A pull on the cord of a mains power strip must end in the case and never reach the soldered cores. This part presses the cord against a fixed rib. Datum: cord axis, with z toward the rib.

- Cord: PVC sheath, 7.8 mm across.
- The rib is 1.3 mm wide along the cord, its edge at z = 3.3.
- Two screw bosses, 5.8 mm across, stand 16 mm apart either side of the cord; their ends are at z = −3.3.
- ST2.9 screws, heads 5.5 mm, driven from the far side.
- Hold a 60 N pull without cutting the sheath.
- Flame class V-0, inside a dry case.
- One per strip: 200,000 a year.

The bosses set how hard the cord is squeezed. With the bar screwed down on them, 6.6 mm remains between its face and the rib, so the 7.8 mm sheath is pressed in by 15% however hard the screws are driven.

Two teeth, 0.5 mm high and 4.5 mm between centres, stand either side of the rib. They push the sheath into a slight wave, which resists a pull better than flat faces would. They are 1.3 mm wide and blunt, to spare the sheath. Whether this holds 60 N is to be tested.

The bar is 4 mm thick and 7.5 mm wide with round ends, and carries the screws in 3.3 mm holes. PA6-GF30 V0 is stiff enough to bridge the 16 mm between screws and creeps less than unfilled nylon. It is moulded with its flat back on the parting line and 1° of draft.

CAD program (CadQuery, mm):

```python
"""Cord clamp, x along the cord. Its flat back is at z = 0 here, which is z = -7.3 from the cord axis."""

import cadquery as cq

RIB = 1.3
DRAFT = 1
CLEAR = 3.3
CORD_D = 7.8
CLAMP_SPAN = 16
CLAMP_W = 7.5
CLAMP_T = 4
TEETH_SPAN = 4.5
BITE = 0.5

clamp = (
    cq.Workplane("XY")
    .slot2D(CLAMP_SPAN + CLAMP_W, CLAMP_W, 90)
    .extrude(CLAMP_T, taper=DRAFT)
)

# screw holes, widening towards the top
holes = (
    cq.Workplane("XY")
    .pushPoints([(0, -CLAMP_SPAN / 2), (0, CLAMP_SPAN / 2)])
    .circle(CLEAR / 2)
    .extrude(CLAMP_T, taper=-DRAFT)
)

# teeth on either side of the rib
teeth = (
    cq.Workplane("XY", origin=(0, 0, CLAMP_T))
    .pushPoints([(-TEETH_SPAN / 2, 0), (TEETH_SPAN / 2, 0)])
    .box(RIB, CORD_D + 1, BITE, centered=(True, True, False))
)

result = clamp.cut(holes).union(teeth)
```
